Design the middle housing of an 80 mm servo motor: it grips the stator, carries off about 57 W of winding heat and joins the two end shields. Taking the rear joint face as 0, the front one lies at 80.5. The stator stack is 74.09 mm in diameter and fills 15 to 65; it must not turn under 7.2 Nm at 105 °C, and a 3 mm notch in its +X side sets its angle. The rear shield enters with a 73.98 mm spigot 3.8 long, and has 3.4 mm holes at (±36.5, ±22). The front flange enters with a 72.98 mm spigot 4.5 long, with the same holes at (36.5, 22) and its quarter turns. Both spigots carry O-rings. Screws with 10 mm heads, on a 90 mm circle at 45°, pass its corners. The outside stays within the 80 mm square frame, in IP54 surroundings. Yearly need: 3,000.

Heat and a constant section point to an aluminium extrusion, so I take 6063-T6, sawn, faced and bored. The corners are recessed to let the screw heads past, which leaves four flats 52 mm wide. Their edges hold the M3 threads at both ends, and the wall over the stack is 2.25 mm at its thinnest.

The seat is bored to 74.00 mm and the body shrunk on hot. The 0.09 mm of interference stresses the wall to about 84 MPa on average. At 105 °C aluminium has outgrown the steel by 0.07 mm, and the 0.02 left still grips with roughly 48 Nm.

In front of the stack the bore steps down to 73 mm, and that shoulder at 65 sets the stack's position. A reamed 2.98 mm hole at 40, the middle of the stack, takes a pin into the notch. Both mouths have a 0.6 mm lead-in, so the O-rings enter without being cut.

The model, in build123d:

```python
"""Motor body."""

from math import cos, radians, sin, tan
from build123d import *

EDGE = 0.3  # usual break of a turned edge
LEAD_IN = 0.6  # chamfer of a seat or spigot
DRILL_POINT = 140
PITCH = {2: 0.4, 3: 0.5, 4: 0.7, 5: 0.8, 6: 1.0}  # ISO metric coarse
LIGHT_PRESS = 0.02  # the stator pin over its hole
FRAME = 80
FLANGE_THICK = 7.5
BODY_LENGTH = 80.5
X_BODY = -FLANGE_THICK - BODY_LENGTH
FACE_HALF, RECESS_RADIUS, RIDGE_RADIUS = 26, 6, 1.5  # the body's flat sides and recessed corners
TIE_OUT, TIE_SIDE, TIE_THREAD = 36.5, 22, 10  # M3 screws at both ends of the body
STATOR_SEAT = 74
BODY_BORE = 73
FRONT_SPIGOT = 4.5
STATOR_PIN = 3
LAMINATIONS, LAMINATION = 100, 0.5
STACK = LAMINATIONS * LAMINATION
X_STACK_FRONT = -23
X_STACK = X_STACK_FRONT - STACK / 2


def polar(radius, angle):
    return radius * cos(radians(angle)), radius * sin(radians(angle))


def swung(point, angle):
    c, s = polar(1, angle)
    return point[0] * c - point[1] * s, point[0] * s + point[1] * c, *point[2:]


def both_ways(x, y):
    return [(x, y), (-x, y), (-x, -y), (x, -y)]


def slope(length, angle):
    return length * tan(radians(angle))


FRONT_TIES = [swung((TIE_OUT, TIE_SIDE), 90 * k) for k in range(4)]
REAR_TIES = both_ways(TIE_OUT, TIE_SIDE)


def rounded(corners, plane=Plane.XY):
    """A polygon of corners (x, y) or (x, y, radius)."""
    with BuildSketch() as sketch:
        with BuildLine():
            Polyline(*[c[:2] for c in corners], close=True)
        make_face()
        for radius in {c[2] for c in corners if len(c) > 2}:
            spots = [Vector(*c[:2]) for c in corners if c[2:] == (radius,)]
            fillet([v for v in sketch.vertices() if any((v.center() - s).length < 1e-6 for s in spots)], radius)
    face = sketch.face()
    return plane * (face if face.normal_at().Z > 0 else -face)


def lands(start, *steps):
    """The lands (diameter, from, to, chamfer) of a turned face, from steps (diameter, end) or (diameter, end, chamfer)."""
    starts = [start] + [step[1] for step in steps]
    return [(step[0], z, step[1], step[2] if len(step) > 2 else EDGE) for step, z in zip(steps, starts)]


def contour(face, side):
    """The points (radius, z) of an outer (side 1) or inner (side -1) turned face, its proud edges chamfered."""
    points = []
    for k, (d, z0, z1, size) in enumerate(face):
        for z, way, other in ((z0, 1, k - 1), (z1, -1, k + 1)):
            c = min(size, side * (d - face[other][0]) / 2) if 0 <= other < len(face) else size
            corner = [(d / 2 - side * c, z), (d / 2, z + way * c)][::way] if c > 0 and d else [(d / 2, z)]
            points += [p for p in corner if not points or abs(p[0] - points[-1][0]) + abs(p[1] - points[-1][1]) > 1e-6]
    return points


def drilled(d, depth, mouth=0, mouth_depth=0):
    """The room of a blind hole along -Z with the drill's point, and a wider mouth."""
    step = [(mouth / 2, 0), (mouth / 2, -mouth_depth), (d / 2, -mouth_depth)] if mouth else [(d / 2, 0)]
    with BuildPart() as hole:
        revolve(rounded([(0, 0), *step, (d / 2, -depth), (0, -depth - slope(d / 2, 90 - DRILL_POINT / 2))], Plane.XZ), Axis.Z)
    return hole.part


def tap_drill(size, thread):
    """Diameter and depth of the hole under a blind thread."""
    return size - PITCH[size], thread + 3 * PITCH[size]


def tapped(size, thread):
    return drilled(*tap_drill(size, thread), size, thread)


def cut_at(room, points, z, down=True):
    """Sinks a hole's room at each point of the face at z, from above or from below."""
    with Locations(*[Location((x, y, z), (0 if down else 180, 0, 0)) for x, y in points]):
        add(room, mode=Mode.SUBTRACT)


def mirrored_round(quarter):
    half = quarter + [(-x, y, r) for x, y, r in reversed(quarter)]
    return half + [(x, -y, r) for x, y, r in reversed(half)]


def body_corners(inset=0):
    out, face = FRAME / 2 - inset, FACE_HALF - inset
    return mirrored_round([(out, face, RIDGE_RADIUS - inset), (face, face, RECESS_RADIUS + inset), (face, out, RIDGE_RADIUS - inset)])


BODY_INSIDE = lands(0, (STATOR_SEAT, X_STACK_FRONT - X_BODY, LEAD_IN), (BODY_BORE, BODY_LENGTH - FRONT_SPIGOT, 0.25), (BODY_BORE, BODY_LENGTH, LEAD_IN))

with BuildPart() as body:
    extrude(rounded(body_corners()), BODY_LENGTH)
    revolve(rounded([(0, 0), *contour(BODY_INSIDE, -1), (0, BODY_LENGTH)], Plane.XZ), Axis.Z, mode=Mode.SUBTRACT)
    cut_at(tapped(3, TIE_THREAD), FRONT_TIES, BODY_LENGTH)
    cut_at(tapped(3, TIE_THREAD), REAR_TIES, 0, down=False)
    with BuildSketch(Plane.YZ):
        with Locations((0, X_STACK - X_BODY)):
            Circle((STATOR_PIN - LIGHT_PRESS) / 2)
    extrude(amount=FRAME, mode=Mode.SUBTRACT)

result = body.part
```
